Under each corner of a ceiling frame, a bracket carries the upper end of a belt axis that slopes inward and down at 38 degrees. Take as datum the middle of the inner screw row on its level top face: M8 screws come down at 0 and 32 mm outward, 34 mm to each side, and 6 mm dowels at 5 mm inward and 35 mm outward. The axis's end face, 90 mm wide and square to the axis, has its reference point 20.4 mm outward and 63.8 mm below the datum and runs 38 mm up and 22 mm down the slope from there; M6 threads for plumb screws lie 16 mm to each side, at 0 and 28 mm up, and 6 mm dowels on the middle line, 24 mm up and 13 mm down, where the joint must shift 0.15 mm for alignment. It bears 700 N along the axis and 250 N of weight, indoors, and 180 are made a year.

A level face and a sloping one have to be joined by screws that can only be driven from above. I mill the bracket from a 6061-T6 billet: top and sides first, then the sloping seat on an angle plate.

The four M6 screws stand plumb, 52 degrees off the seat's normal. Most of their pull therefore acts along the seat and drags the axis up the slope. A 2.5 mm lip at the seat's upper edge stops it there, so that the screws draw the axis into a corner.

Their heads sit in 11 mm bores, 21 and 43 mm below the top face, which leaves a plumb grip of 21 mm at both rows. The M8 threads are 15 mm deep.

The top dowels are a tight fit. Those in the seat have 6.3 mm holes, which let the axis shift 0.15 mm to either side for alignment; along the slope the lip sets its place.

The model, in CadQuery:

```python
"""Axis bracket. x runs outward from the frame's middle and z up from the frame's top face, so the brief's datum is at (800, 0, -32)."""

import math
import cadquery as cq


def sin(angle):
    return math.sin(math.radians(angle))


def cos(angle):
    return math.cos(math.radians(angle))


SIDES = (-1, 1)
PITCH = {3: 0.5, 4: 0.7, 5: 0.8, 6: 1, 8: 1.25, 20: 2.5}
CLEAR = {3: 3.4, 4: 4.5, 5: 5.5, 6: 6.6, 8: 9}
SINK = {3: 6.5, 4: 8, 5: 9.5, 6: 11, 8: 14}
DRILL_POINT = 140
LEAD_IN = 0.5
DOWEL, DOWEL_DEPTH = 6, 10
TIGHT = -0.03
LOOSE = 0.3
SLOPE = 38
PULLEY_RADIUS, PULLEY_DROP = 792, 118
PLATE = 16
BRACKET_SCREWS = [(r, s * 34) for r in (800, 832) for s in SIDES]
BRACKET_DOWELS, BRACKET_THREAD = [(795, 0), (835, 0)], 15
BRACKET_SIDE, BRACKET_CROWN, BRACKET_LIP = 843, 853, 2.5
WIDTH = 90
BACK = -38
HOUSING_END = -36
HOUSING_NOSE = 22
TOP_SCREWS, TOP_DOWELS = [(s * 16, z) for s in SIDES for z in (-28, 0)], [(0, -24), (0, 13)]
TOP_GRIP = 21
AXIS_IN_CORNER = cq.Location((PULLEY_RADIUS, 0, -PULLEY_DROP), (0, 1, 0), 180 - SLOPE)


def in_corner(x, y, z):
    """A point of the belt axis, in its corner's coordinates."""
    return cq.Vector(*(AXIS_IN_CORNER * cq.Location((x, y, z))).toTuple()[0])


DOWN_AXIS = in_corner(1, 0, 0) - in_corner(0, 0, 0)
TOP_HEADS = [in_corner(HOUSING_END, y, z) + cq.Vector(0, 0, TOP_GRIP) for y, z in TOP_SCREWS]


def bore(*steps, lead=0):
    """A blind hole down from the origin: (diameter, depth) for each step, a lead-in at the mouth, and the drill's point."""
    corners, top = [(0, 0)], 0
    for d, depth in steps:
        corners += [(d / 2 + lead, 0), (d / 2, -lead)] if lead and not top else [(d / 2, -top)]
        corners.append((d / 2, -depth))
        top = depth
    corners.append((0, -top - d / 2 * cos(DRILL_POINT / 2) / sin(DRILL_POINT / 2)))
    return cq.Workplane("XZ").polyline(corners).close().revolve(360, (0, 0, 0), (0, 1, 0)).val()


def tapped(d, depth):
    """A blind thread, drilled three pitches deeper."""
    return bore((d, depth), (d - PITCH[d], depth + 3 * PITCH[d]))


def pilot(d):
    """The drill before a reamer."""
    return round(d) - 0.2


def reamed(d, depth):
    """A blind dowel hole, drilled 1 deeper."""
    return bore((d, depth + 0.5), (pilot(d), depth + 1.5), lead=LEAD_IN)


BRACKET_FOOT, LIP_EDGE = in_corner(HOUSING_END, 0, HOUSING_NOSE), in_corner(HOUSING_END + BRACKET_LIP, 0, BACK)
BRACKET_INNER = LIP_EDGE.x - (-2 * PLATE - LIP_EDGE.z) * sin(SLOPE) / cos(SLOPE)

lip_corner = in_corner(HOUSING_END, 0, BACK)  # the screws draw the housing into this corner
nose_end = in_corner(HOUSING_END - WIDTH, 0, HOUSING_NOSE)

plan = (
    cq.Workplane("XY")
    .moveTo(BRACKET_SIDE, WIDTH / 2)
    .lineTo(BRACKET_INNER - PLATE, WIDTH / 2)
    .lineTo(BRACKET_INNER - PLATE, -WIDTH / 2)
    .lineTo(BRACKET_SIDE, -WIDTH / 2)
    .threePointArc((BRACKET_CROWN, 0), (BRACKET_SIDE, WIDTH / 2))
    .close()
    .extrude(-2 * WIDTH)
)

bracket = (
    cq.Workplane("XZ")
    .polyline([
        (BRACKET_INNER, -2 * PLATE),
        (LIP_EDGE.x, LIP_EDGE.z),
        (lip_corner.x, lip_corner.z),
        (BRACKET_FOOT.x, BRACKET_FOOT.z),
        (nose_end.x, nose_end.z),
        (nose_end.x, -2 * PLATE),
    ])
    .close()
    .extrude(WIDTH, both=True)
    .intersect(plan)
)

top_face = cq.Workplane("XY", origin=(0, 0, -2 * PLATE))
housing_face = cq.Workplane(cq.Plane(origin=in_corner(HOUSING_END, 0, 0), xDir=(0, 1, 0), normal=DOWN_AXIS))

thread = tapped(8, BRACKET_THREAD)
tight_dowel = reamed(DOWEL + TIGHT, DOWEL_DEPTH)
loose_dowel = bore((DOWEL + LOOSE, DOWEL_DEPTH + 1), lead=LEAD_IN)

bracket = (
    bracket
    .copyWorkplane(top_face)
    .pushPoints(BRACKET_SCREWS)
    .cutEach(lambda loc: thread.moved(loc), True)
    .copyWorkplane(top_face)
    .pushPoints(BRACKET_DOWELS)
    .cutEach(lambda loc: tight_dowel.moved(loc), True)
    .copyWorkplane(housing_face)
    .pushPoints(TOP_DOWELS)
    .cutEach(lambda loc: loose_dowel.moved(loc), True)
)
for head in TOP_HEADS:
    bracket = (
        bracket
        .copyWorkplane(top_face)
        .pushPoints([(head.x, head.y)])
        .cboreHole(CLEAR[6], SINK[6], -2 * PLATE - head.z, WIDTH)
    )

result = bracket
```
